We need the core of a ten-pole permanent-magnet rotor as a stack of thin sheets, 28 mm long in all. Please design the sheet. All sizes are from the shaft axis.

- Shaft: a straight knurl ground to 16.05 mm. The finished stack is pressed on as one piece.
- Magnets: ten, each with a flat base 6.6 mm wide, glued on with the base 11.5 mm from the axis, every 36°. Their outer faces lie at radius 14.3. They must land evenly spaced without a separate jig.
- The sheets must be lined up with each other before they are joined.

Peak torque is 1.91 N m at up to 3,000 rpm. The stator's twelve teeth make the field in the core ripple, and the core must not heat up from it. We need 20,000 cores a year.

More than a million identical sheets a year means a progressive die. I use 0.5 mm M400-50A: thin electrical steel keeps eddy currents from the rippling field small, and 56 sheets make the 28 mm. The strip carries bonding varnish, so the stack bakes into one piece.

The outline has ten flats at 11.5 mm from the axis. Between neighbouring flats stands a nib 0.6 mm wide and 0.6 mm high. The nibs leave each flat 6.84 mm wide, so a 6.6 mm magnet locates itself with about 0.1 mm on each side.

The bore is 16 mm, which is 0.05 mm tight on the knurl.

Two 1.5 mm holes at radius 9.75 take pins that line up the sheets during baking. They sit behind the middle of a magnet, where the flux divides and the core carries least. That leaves 1 mm of steel on each side, towards the bore and towards the flat.

The model, in build123d:

```python
"""Rotor lamination."""

import math
from build123d import *

LAMINATION_T = 0.5
POLES, CORE_FLAT, CORE_BORE, NIB_W, NIB_H = 10, 11.5, 16, 0.6, 0.6
STACKING_R, STACKING_HOLE = 9.75, 1.5  # two pins line the laminations up while they are bonded


def rotor_outline():
    """A flat for each magnet, with a locating nib between two flats."""
    pitch = math.pi / POLES
    foot = (CORE_FLAT - NIB_W / 2 * math.sin(pitch)) / math.cos(pitch)
    nib = [(foot, -NIB_W / 2), (foot + NIB_H, -NIB_W / 2), (foot + NIB_H, NIB_W / 2), (foot, NIB_W / 2)]
    turns = [(2 * k + 1) * pitch for k in range(POLES)]
    return [(x * math.cos(a) - y * math.sin(a), x * math.sin(a) + y * math.cos(a)) for a in turns for x, y in nib]


with BuildPart() as lamination:
    with BuildSketch():
        Polygon(*rotor_outline(), align=None)
        Circle(CORE_BORE / 2, mode=Mode.SUBTRACT)
        with PolarLocations(STACKING_R, 2):
            Circle(STACKING_HOLE / 2, mode=Mode.SUBTRACT)
    extrude(amount=LAMINATION_T)

result = lamination.part
```
